- Signal contact on the Type 2 side of a charging adapter. One piece carries the control pilot, 12 mA; a second fills the proximity position and has no wire.
- All z from the front face of the retainer behind it, toward the cable's connector.
- The connector takes a 3 mm round pin. The power pins beside it have live metal up to z 30.5; the pilot must make after them and break before them.
- The nose that holds it has a seat 5.4 across, tapering to 5.3 at z 6.15, then a 3.2 hole. A 3.5 x 1.2 silicone O-ring seals the seat.
- The retainer has an open slot 2.8 wide, through which a 0.5 mm² wire arrives.
- About 10 N along z in either direction, 10,000 times, outdoors.
- 40,000 a year.

Breaking first is this pin's main task: the station must stop the current before the power contacts part. The pin ends at z 29, 1.5 mm behind the power pins' metal. Its front narrows over 0.9 mm to find the socket.

It is turned from 6.5 mm bar in half-hard brass C260, which bears crimping, and silver-plated against wear and corrosion. Silver tarnishes too, but its film is soft, and the socket wipes it off at each mating.

A 5.2 mm collar, 6 long, sits between the nose's shoulder and the retainer. Under 10 N it bears on 13 mm² of the shoulder when pulled, 0.8 MPa, and on 8.7 mm² of the retainer, beside the open slot, when pushed, 1.15 MPa: little for either. The collar's groove has a 3.6 mm root, which squeezes the O-ring by 27% in the seat.

The barrel is 2.4 mm across, to pass the slot, with a cup of 1.1 mm, 8 deep, for the wire. The unwired position uses the same piece, which saves a second part number.

The model, in CadQuery:

```python
"""Pilot pin."""

from math import radians, tan
import cadquery as cq

SMALL_RING, RING_STRETCH, GLAND_W = (3.5, 1.2), 0.1, 2
PILOT_PIN = (3, 23, 5.2, SMALL_RING, 2.4, 1.1)  # ends just behind the power pins' metal: makes last and breaks first
COLLAR_L = 6
BARREL_L = 10
CUP_DEPTH = 8
CHAMFER = 0.2


def turned(profile):
    """A solid of revolution about z, from points (radius, z)."""
    return cq.Workplane("XZ").polyline(profile).close().revolve(360, (0, 0, 0), (0, 1, 0))


def drill_point(d):
    return d / 2 / tan(radians(70))


def front_profile(d, length, collar):
    """A contact's outside from the front of its collar to its working end."""
    r, end = d / 2, COLLAR_L + length
    nose = [(r, end - r * 0.6), (r * 0.6, end)]
    return [(collar / 2, COLLAR_L), (r, COLLAR_L), *nose]


def barrel_profile(barrel, collar):
    """The barrel, and the collar's back with a lead-in for the O-ring."""
    r, collar_r = barrel / 2, collar / 2
    return [(r - CHAMFER, -BARREL_L), (r, CHAMFER - BARREL_L), (r, 0), (collar_r - CHAMFER, 0), (collar_r, 2 * CHAMFER)]


def groove(root_d, middle, width):
    return (
        cq.Workplane("XY", origin=(0, 0, middle - width / 2))
        .circle(root_d + 2)
        .circle(root_d / 2)
        .extrude(width)
    )


d, length, collar, ring, barrel, cup = PILOT_PIN

front, cup_floor = front_profile(d, length, collar), CUP_DEPTH - BARREL_L
end = front[-1][1]
cup_profile = [(0, cup_floor + drill_point(cup)), (cup / 2, cup_floor), (cup / 2, -BARREL_L)]

result = turned([*cup_profile, *barrel_profile(barrel, collar), *front, (0, end)]).cut(
    groove(ring[0] + RING_STRETCH, COLLAR_L / 2, GLAND_W)
)
```
